Power, signals and air enter a ceiling-hung robot arm through one plate that closes the opening in its cast-iron base. Sizes are (y, z) in mm, from the base's centre line and the gantry face.

- Base: flat face y ±110, z 5 to 208. Its opening is y ±87.5, z 22.5 to 189.5. Four M5 threads at y ±93, z 20 and 194.
- Battery case at (46, 60): body 62 × 62 passes through, flange 80 × 70, M3 threads in the flange at ±35.5, ±28.
- 80-contact socket at (30, 126): needs an 82 × 35 window, flange 114 × 46, M4 screws at ±51.5, ±16.
- M12 air union at (-70, 122).
- M5 earth screws at (-60, 168) inside and (66, 182) outside.
- Cable stay inside, two M4 screws at (-2, 36) and (-18, 36).
- About 200 N on the plug, often pulled. Dusty shop.
- 300 a year.

The plate has to carry screws that are undone in service, when nobody can hold a nut behind them. I make it from 5 mm S355: an M5 thread then has a full diameter of engagement, about six turns, and needs no insert. Aluminium would wear sooner under the earth and socket screws.

It is laser cut, which gives the outline, both windows and the larger holes in one pass. The threads are drilled and tapped afterwards. At 200 × 190 mm it laps the base's opening by more than 10 mm all round.

The battery window is 63 × 63, half a millimetre clear on each side. Between it and the socket's window stays a web of 17 mm, so the push on the plug has metal on all sides. The battery's screws come from behind through plain 3.4 mm holes, as its flange is threaded. The plate's corners have a 6 mm radius, those of the windows 2 mm. Tumbling takes off the burrs, and powder coat keeps rust away, masked where earth contact is needed.

CAD program (build123d, mm):

```python
"""Connector plate. x and y here are the base's y and z; z = 0 is the outer face, and +z points into the base."""

import math
from collections import namedtuple
from build123d import *

LEAD_IN = 0.5
DRILL_POINT = 140
PITCH = {2.5: 0.45, 3: 0.5, 4: 0.7, 5: 0.8, 6: 1, 8: 1.25, 10: 1.5, 12: 1.75, 16: 2}
CLEAR = {2.5: 2.9, 3: 3.4, 4: 4.5, 5: 5.5, 6: 6.6, 8: 9, 10: 11, 12: 13.5, 16: 18}
CENTRE = (0, 0)


def polar(radius, angle, about=CENTRE):
    return about[0] + radius * math.cos(math.radians(angle)), about[1] + radius * math.sin(math.radians(angle))


def ring(number, circle, first=0, about=CENTRE):
    return [polar(circle / 2, first + k * 360 / number, about) for k in range(number)]


def grid(wide, high, about=CENTRE):
    return [(about[0] + a * wide / 2, about[1] + b * high / 2) for a, b in ((-1, -1), (1, -1), (1, 1), (-1, 1))]


def span(u0, u1, v0, v1):
    return [(u0, v0), (u1, v0), (u1, v1), (u0, v1)]


def moved(points, to):
    return [(u + to[0], v + to[1]) for u, v in points]


PANEL, PANEL_THICK = span(-100, 100, 12, 202), 5
PANEL_SCREWS = grid(186, 174, (0, 107))
BATTERY_AT = (46, 60)
BATTERY_BOX = (62, 62, 48)
BATTERY_SCREWS = grid(71, 56)
SOCKET_AT = (30, 126)
SOCKET_SCREWS, SOCKET_WINDOW = grid(103, 32), (82, 35)  # heavy-duty connector, size 16B
AIR_INLET = (-70, 122)
EARTH_STUD = (-60, 168)
GANTRY_EARTH = (66, 182)  # on the outside, for the strap to the gantry
UNION_HOLE = 12.5
BASE_STAY_AT, BASE_STAY_SCREWS = (-10, 36), ring(2, 16)
Facing = namedtuple("Facing", "side level")
Seat = namedtuple("Seat", "side level d depth at fit open ground", defaults=(CENTRE, False, 0, False))  # round recess; a fit is H7 with a lead-in; open: the hole that is there before
Pocket = namedtuple("Pocket", "side level corners radius depth")
Step = namedtuple("Step", "side level out wall depth")  # right across a block: all that lies beyond the wall, toward the side named out
Spigot = namedtuple("Spigot", "side level d outer depth at")
Undercut = namedtuple("Undercut", "side level d wide bore")  # a back face, cut through a bore
Ramp = namedtuple("Ramp", "side level start end depth")  # the straight track of a 60 degree chamfer mill
Blend = namedtuple("Blend", "side level x radius half hollow")  # a radius along z between a face and the end wall at x, behind it; it is traced with a ball mill
Holes = namedtuple("Holes", "side level points d depth kind frame pitch", defaults=("drill", Location(), None))  # drill, flat, ream, tap, sink, or fine: a thread in a bore that is there
Sheet = namedtuple("Sheet", "thick corners radius holes bends windows", defaults=((), ()))  # in the flat; holes: (x, y, d); bends: x of each square fold
BEND_K = 0.38


def spot(side, level, at=CENTRE):
    point = list(at[:2])
    point.insert("xyz".index(side[1]), level)
    return Vector(*point)


def sign(side):
    return 1 if side[0] == "+" else -1


def plane(side, level=0, at=CENTRE):
    return Plane(spot(side, level, at), (0, 1, 0) if side[1] == "x" else (1, 0, 0), spot(side, sign(side)))


def on(side, level, at=CENTRE, turn=0):
    """The place of a piece whose z axis stands out of that side."""
    return plane(side, level, at).location * Rot(0, 0, turn)


def rounded(corners, radius):
    """Start, middle, end and centre of the arc at each corner; a corner may name its own radius."""
    arcs = []
    for before, (u, v, *own), after in zip([corners[-1], *corners], corners, [*corners[1:], corners[0]]):
        p, r = Vector(u, v), own[0] if own else radius
        a, b = (Vector(*before[:2]) - p).normalized(), (Vector(*after[:2]) - p).normalized()
        if r == 0:
            arcs.append([(u, v)] * 4)
            continue
        half, inward = math.acos(a.dot(b)) / 2, (a + b).normalized()
        centre = p + inward * (r / math.sin(half))
        arcs.append([(q.X, q.Y) for q in (p + a * (r / math.tan(half)), centre - inward * r, p + b * (r / math.tan(half)), centre)])
    return arcs


def sketch(side, level, corners, radius=0):
    """A polygon with round corners that faces that side."""
    arcs, edges = [[spot(side, level, q) for q in arc] for arc in rounded(corners, radius)], []
    for (start, middle, end, _), following in zip(arcs, [*arcs[1:], arcs[0]]):
        if (end - start).length > 1e-6:
            edges.append(Edge.make_three_point_arc(start, middle, end))
        if (following[0] - end).length > 1e-6:
            edges.append(Edge.make_line(end, following[0]))
    face = Face(Wire(edges))
    return face if face.normal_at().dot(spot(side, sign(side))) > 0 else -face


def prism(axis, start, end, corners, radius=0):
    return Solid.extrude(sketch("+" + axis, start, corners, radius), spot("+" + axis, end - start))


def rod(axis, start, end, d, at=CENTRE, end_d=None):
    base = plane(("+" if end > start else "-") + axis, start, at)
    return Solid.make_cone(d / 2, end_d / 2, abs(end - start), base) if end_d is not None else Solid.make_cylinder(d / 2, abs(end - start), base)


def spun(rows):
    """A body of revolution about z from a closed list of (diameter, z)."""
    points = [(d / 2, 0, z) for (d, z), before in zip(rows, [rows[-1], *rows]) if (d, z) != before]
    return Solid.revolve(Face(Wire.make_polygon(points)), 360, Axis.Z)


def hole_rows(cut):
    d, depth = cut.d, cut.depth
    point = 1 / math.tan(math.radians(DRILL_POINT / 2)) / 2
    if cut.kind == "tap":
        pitch = cut.pitch or PITCH[d]
        core, drilled = round(d - pitch + 0.01, 1), depth + 2 * pitch
        return [(0, 0), (d, 0), (d, -depth), (core, -depth), (core, -drilled), (0, -drilled - core * point)]
    if cut.kind == "ream":
        return [(0, 0), (d, 0), (d, -depth), (d - 0.2, -depth), (d - 0.2, -depth - 1), (0, -depth - 1 - (d - 0.2) * point)]
    if cut.kind == "sink":
        return [(0, 0), (d, 0), (0, -d / 2)]
    return [(0, 0), (d, 0), (d, -depth), (0, -depth - d * point * (cut.kind == "drill"))]


def cutters(cut):
    """The solids that a machined feature takes away."""
    axis, way = cut.side[1], sign(cut.side)
    if isinstance(cut, Facing):
        return [prism(axis, cut.level, cut.level + way * 100, grid(2600, 2600))]
    if isinstance(cut, Pocket):
        return [prism(axis, cut.level, cut.level - way * cut.depth, cut.corners, cut.radius)]
    if isinstance(cut, Step):
        return [prism(axis, cut.level, cut.level - way * cut.depth, grid(2600, 2600)) & cutters(Facing(cut.out, cut.wall))[0]]
    if isinstance(cut, Seat):
        lead = LEAD_IN * cut.fit
        return [on(cut.side, cut.level, cut.at) * spun([(0, 0), (cut.d + 2 * lead, 0), (cut.d, -lead), (cut.d, -cut.depth), (0, -cut.depth)])]
    if isinstance(cut, Spigot):
        return [on(cut.side, cut.level, cut.at) * spun(span(cut.d, cut.outer, -cut.depth, 0))]
    if isinstance(cut, Undercut):
        return [rod(axis, cut.level, cut.level - way * cut.wide, cut.d)]
    if isinstance(cut, Ramp):
        wide, ends = cut.depth * math.tan(math.radians(30)), [spot(cut.side, cut.level, at) for at in (cut.start, cut.end)]
        across = (ends[1] - ends[0]).cross(spot(cut.side, 1)).normalized() * wide
        vee = Face(Wire.make_polygon([ends[0] - across, ends[0] + across, ends[0] - spot(cut.side, way * cut.depth)]))
        return [Solid.extrude(vee, ends[1] - ends[0]).fuse(*[rod(axis, cut.level, cut.level - way * cut.depth, 2 * wide, at, 0) for at in (cut.start, cut.end)])]
    if isinstance(cut, Blend):
        x, y, r = cut.x, cut.level, cut.radius
        if cut.hollow:
            return [prism("z", -cut.half, cut.half, [(x, y, r), (x + r + 10, y), (x + r + 10, y + way * (r + 1)), (x, y + way * (r + 1))])]
        return [prism("z", -cut.half, cut.half, [(x, y, r), (x + r, y), (x + r, y + way), (x - 10, y + way), (x - 10, y - way * r), (x, y - way * r)])]
    return [cut.frame * on(cut.side, cut.level, at) * spun(hole_rows(cut)) for at in cut.points]


def machine(cuts):
    """Cuts the features, one after the other, from the part being built."""
    for cut in cuts:
        add(cutters(cut), mode=Mode.SUBTRACT, clean=False)


def fold_width(thick):
    """The flat length of a square fold whose inner radius is the thickness."""
    return math.pi / 2 * thick * (1 + BEND_K)


def folded(sheet):
    """Cut sheet with its underside on z = 0, folded up at each bend."""
    t, half = sheet.thick, fold_width(sheet.thick) / 2
    flat = prism("z", 0, t, sheet.corners, sheet.radius) if sheet.corners else rod("z", 0, t, 2 * sheet.radius)
    flat = flat.cut(*[rod("z", 0, t, d, (x, y)) for x, y, d in sheet.holes], *[prism("z", 0, t, w, 2) for w in sheet.windows])
    place, start, parts = Location(), -2000, []
    for x in sheet.bends:
        parts += (place * flat.intersect(prism("z", -1, t + 1, span(start, x - half, -2000, 2000))).solids()[0]).solids()
        root = flat.intersect(prism("z", -1, t + 1, span(x - half, x + half, -2000, 2000))).faces().sort_by(Axis.X)[0]
        parts.append(place * Solid.revolve(root, 90, Axis((x - half, 0, 2 * t), (0, -1, 0))))
        place, start = place * Pos(x - half, 0, 2 * t) * Rot(0, -90, 0) * Pos(-x - half, 0, -2 * t), x + half
    last = place * flat.intersect(prism("z", -1, t + 1, span(start, 2000, -2000, 2000))).solids()[0]
    return last.fuse(*parts, tol=1e-5) if parts else last


def bored(points, d):
    return [(*p, d) for p in points]


CONNECTOR_PLATE = Sheet(PANEL_THICK, PANEL, 6, bored(PANEL_SCREWS, CLEAR[5]) + [(*AIR_INLET, UNION_HOLE)], (),
                        [grid(BATTERY_BOX[0] + 1, BATTERY_BOX[1] + 1, BATTERY_AT), grid(*SOCKET_WINDOW, SOCKET_AT)])
CONNECTOR_PLATE_CUTS = [Holes("+z", PANEL_THICK, moved(SOCKET_SCREWS, SOCKET_AT) + moved(BASE_STAY_SCREWS, BASE_STAY_AT), 4, PANEL_THICK + 2, "tap"),
                        Holes("+z", PANEL_THICK, [EARTH_STUD, GANTRY_EARTH], 5, PANEL_THICK + 2, "tap"), Holes("+z", PANEL_THICK, moved(BATTERY_SCREWS, BATTERY_AT), CLEAR[3], PANEL_THICK + 0.5)]

with BuildPart() as plate:
    add(folded(CONNECTOR_PLATE))
    machine(CONNECTOR_PLATE_CUTS)

result = plate.part
```
